Design the rotor shaft of a 100 W servo motor that runs at up to 5000 rpm. Positions are measured rearward from the mounting face. The output end is 8 mm h6 and reaches to −25; it takes 78 N across it at −20, 54 N along it and 0.955 N m. Bearings of 8 mm bore at 0.5 to 7.5 and of 6 mm bore at 59.3 to 65.3 carry it, and their inner rings must be pressed home; rearward thrust on the second reaches 84 N. Two magnet rings of 14.5 mm bore are glued on between 14 and 50. A hub of 5 mm bore for the encoder's disc follows from 65.3, with an M2 set screw at 71.5. Magnet poles and disc must share one angular datum. The motor's maker needs 30,000 a year.

The journals set the accuracy, so the shaft is turned from C45 bar and then ground between centres, with a 2 mm centre hole in each end. The journals are 8.004 and 6.004 mm for a light press. Each inner ring meets a shoulder, at 7.5 and 59.3, with a relief 0.9 mm wide and 0.2 mm deep for the wheel.

The front relief is the weakest loaded section: 1.79 N m on 7.6 mm gives 41 MPa, which C45 bears easily.

The magnets' core is 14.4 mm, for a glue line of 0.05 mm, and a 15.5 mm collar at 14 stops the first ring. Peak torque puts only 0.08 MPa on the glue. The rear stub is 4.99 mm and ends at 76. A flat 3 mm wide, 2 mm above the axis, takes the set screw and also keys the magnetising fixture, so poles and disc start from the same face.

The part in CadQuery (millimetres):

```python
"""Shaft."""

import math
import cadquery as cq

SHAFT_D, SHAFT_OUT = 7.995, 25  # 8 h6
LEAD_IN = 0.3
FRONT_BEARING, FRONT_BEARING_Z = (8, 22, 7, 12.5), 0.5  # 608: bore, outside, width, inner ring
REAR_BEARING, REAR_BEARING_Z = (6, 19, 6, 10.2), 59.3  # 626
JOURNAL_FIT = 0.004
FRONT_NECK_D, REAR_NECK_D, COLLAR_D, COLLAR_T = 10.5, 8, 15.5, 1.5
STUB_D, STUB_Z, SHAFT_END_Z = 4.99, 65.1, 76
FLAT_W, FLAT_Y = 3, 2  # the stub's flat, and its height over the axis: the datum of both the poles and the code disc
RELIEF_W, RELIEF_DEEP = 0.9, 0.2
CENTRE_HOLE_D = 2
CORE_Z = 14
MAGNET_BOND = 0.1
MAGNET_BORE = 14.5
MAGNET_L = 18
SET_SCREW_Z = 71.5


def rise(run, angle):
    return run * math.tan(math.radians(angle))


def shaft_profile():
    """(diameter, z) from the output end to the encoder's stub, with a relief at each ground shoulder."""
    front, rear = FRONT_BEARING[0] + JOURNAL_FIT, REAR_BEARING[0] + JOURNAL_FIT
    shoulder, core, core_end = FRONT_BEARING_Z + FRONT_BEARING[2], MAGNET_BORE - MAGNET_BOND, CORE_Z + 2 * MAGNET_L
    return [(SHAFT_D - 1, -SHAFT_OUT), (SHAFT_D, 0.5 - SHAFT_OUT), (SHAFT_D, 0), (front, 0), (front, shoulder - RELIEF_W),
            (front - 2 * RELIEF_DEEP, shoulder - RELIEF_W), (front - 2 * RELIEF_DEEP, shoulder), (FRONT_NECK_D, shoulder),
            (FRONT_NECK_D, CORE_Z - COLLAR_T), (COLLAR_D, CORE_Z - COLLAR_T), (COLLAR_D, CORE_Z), (core, CORE_Z),
            (core, core_end - 0.5), (core - 1, core_end), (REAR_NECK_D, core_end), (REAR_NECK_D, REAR_BEARING_Z),
            (rear - 2 * RELIEF_DEEP, REAR_BEARING_Z), (rear - 2 * RELIEF_DEEP, REAR_BEARING_Z + RELIEF_W), (rear, REAR_BEARING_Z + RELIEF_W),
            (rear, STUB_Z - 0.5), (STUB_D, STUB_Z),
            (STUB_D, SHAFT_END_Z - LEAD_IN), (STUB_D - 2 * LEAD_IN, SHAFT_END_Z)]


centre = rise(CENTRE_HOLE_D / 2, 60)
shaft = (
    cq.Workplane("XZ")
    .polyline([(0, centre - SHAFT_OUT), (CENTRE_HOLE_D / 2, -SHAFT_OUT), *[(d / 2, z) for d, z in shaft_profile()],
               (CENTRE_HOLE_D / 2, SHAFT_END_Z), (0, SHAFT_END_Z - centre)])
    .close()
    .revolve(360, (0, 0), (0, 1))
)
flat = cq.Workplane("XY", origin=(0, FLAT_Y, SET_SCREW_Z)).box(STUB_D, STUB_D, FLAT_W, centered=(True, False, True))

result = shaft.cut(flat)
```
